Under a satellite on its ground stand sits a flanged drum of welded 5052 aluminium. Sixteen ribs stiffen its flanges against the drum, evenly spaced. From the drum's axis, its outside is at 480 mm radius, and both flanges reach 590 mm. The flanges are 12 mm thick and 270 mm apart. Bolts on a 520 mm radius pull on the flanges midway between ribs, and a spanner must reach them. With the satellite's weight and a sideways jolt, one rib carries up to 2 kN downward. Sixteen are needed a year.

Bolts at 520 mm radius pull 40 mm outside the drum wall, so the flanges would tilt without support. A flat upright rib ties both flanges to the drum.

I cut it from 8 mm 5052-H32 sheet, which welds to the drum and flanges without a change of alloy. It is a plain rectangle, 105 x 270 mm. The height fills the space between the flanges. The outer edge stops at 585 mm radius, 5 mm inside the flange rim, so the weld can run round the end.

At 2 kN the stress is 2,000 / (105 x 8) = 2.4 MPa, so load does not set the thickness. Ribs 22.5 degrees apart leave about 200 mm at the bolt circle for a spanner. Laser cutting needs no tool, and tumbling breaks the edges before welding.

CAD program (build123d, mm):

```python
"""Lower adapter rib, drawn lying flat: x is the distance from the drum's axis, y the height above the lower flange."""

from build123d import *

RIB_T = 8
FLANGE_R = 590
DRUM_R = 480
LOWER_H = 270


def outline(*points, plane=Plane.XY):
    """A closed outline through the points; a third number rounds that corner."""
    with BuildSketch(plane) as sketch:
        area = sum(a[0] * b[1] - a[1] * b[0] for a, b in zip(points, points[1:] + points[:1]))
        Polygon(*[p[:2] for p in (points if area > 0 else points[::-1])], align=None)
        for x, y, radius in (p for p in points if len(p) == 3):
            fillet(sketch.vertices().sort_by_distance((x, y, 0))[0], radius)
    return sketch.sketch


def plate(shape, thickness, *holes):
    """A flat piece on z = 0. Holes are (diameter, places)."""
    with BuildPart() as part:
        with BuildSketch():
            add(shape)
            for diameter, places in holes:
                with Locations(*places):
                    Circle(diameter / 2, mode=Mode.SUBTRACT)
        extrude(amount=thickness)
    return part.part


result = plate(outline((DRUM_R, 0), (FLANGE_R - 5, 0), (FLANGE_R - 5, LOWER_H), (DRUM_R, LOWER_H)), RIB_T)
```
